- Keeps propeller vibration above 100 Hz from a camera gimbal of about 100 g, camera included, that hangs on four of these.
- Upper plate (gimbal) and lower plate (aircraft): each 1.5 thick with an eye of Ø3.6, on one axis, 3.7 apart. The upper plate rests on the damper.
- It must go into both eyes by hand, and come out again for replacement.
- Room: 8 above the upper plate; below the lower plate an arm passes at 3.2.
- Loads: about 0.25 N steady on average; up to 18 N of pull when someone pushes the camera.
- Air from 5 to 40 °C, sunlight. 4,000 a year.

Silicone stays soft over the whole temperature range and stands sunlight. The gimbal's weight presses on a ball, Ø6.5, between the plates. The ball is hollow, with 1.45 mm of wall at its middle, so that it yields under a quarter of a newton. That takes silicone of 20 Shore A, with a modulus of about 0.7 MPa: some 20 mm² of it, 3.7 high, gives 3.8 N/mm, and 25 g on that resonates near 62 Hz. By this estimate about 60% of the vibration still passes at 100 Hz, and 10% at 200 Hz. At 50 Shore A the resonance would be near 115 Hz, and the damper would make things worse.

Necks of Ø4 sit squeezed in the 3.6 eyes. Above is a cone, 3 mm at its tip and 6.5 at its base, to lead in and then hold. Below is a flat flange, 1.5 thick, which leaves 1.7 to the passing arm. The bore is open at the flange and ends under the cone: a blunt pin pushes there, stretches the neck and draws the cone through.

It is pressed in a two-part mould round a pin. The pin's 3.6 bulge is stripped out through the 2.4 bore, which silicone allows. Vibration and the 18 N pull, 2.2 MPa in a neck of 8 mm², have to be tested. That stress is three times the modulus: the neck stretches to several times its length and thins, and the cone may slip out of its eye. So the damper must not take this pull alone: beside each one a thin cord has to tie the two plates together, with 1 mm of slack. It draws tight while the damper carries less than 4 N, 0.5 MPa in the neck, and passes no vibration while it hangs loose.

The model, in CadQuery:

```python
"""Damper."""

import cadquery as cq

PLATE_T = 1.5
DAMPER_GAP = 3.7
BALL_D, BALL_END_D, CONE_LAND, CONE_H, CONE_TOP_D = 6.5, 4.4, 0.5, 2.3, 3
NECK_D = 4
DAMPER_BORE = 2.4
DAMPER_ROOM = 3.6


def damper_bore():
    """The hollow of a damper, open at the flange; z = 0 is the ball's middle."""
    low, half = -DAMPER_GAP / 2 - 2 * PLATE_T, DAMPER_GAP / 3
    return (
        cq.Workplane("XZ")
        .polyline([
            (DAMPER_BORE / 2, half),
            (DAMPER_BORE / 2, DAMPER_GAP / 2 + PLATE_T),
            (0, DAMPER_GAP / 2 + PLATE_T),
            (0, low),
            (DAMPER_BORE / 2, low),
            (DAMPER_BORE / 2, -half),
        ])
        .threePointArc((DAMPER_ROOM / 2, 0), (DAMPER_BORE / 2, half))
        .close()
        .revolve(360, (0, 0, 0), (0, 1, 0))
    )


ball, neck, r = DAMPER_GAP / 2, DAMPER_GAP / 2 + PLATE_T, BALL_D / 2
damper = (
    cq.Workplane("XZ")
    .polyline([
        (BALL_END_D / 2, ball),
        (NECK_D / 2, ball),
        (NECK_D / 2, neck),
        (r, neck),
        (r, neck + CONE_LAND),
        (CONE_TOP_D / 2, neck + CONE_H),
        (0, neck + CONE_H),
        (0, -neck - PLATE_T),
        (r, -neck - PLATE_T),
        (r, -neck),
        (NECK_D / 2, -neck),
        (NECK_D / 2, -ball),
        (BALL_END_D / 2, -ball),
    ])
    .threePointArc((r, 0), (BALL_END_D / 2, ball))
    .close()
    .revolve(360, (0, 0, 0), (0, 1, 0))
    .cut(damper_bore())
)

result = damper
```
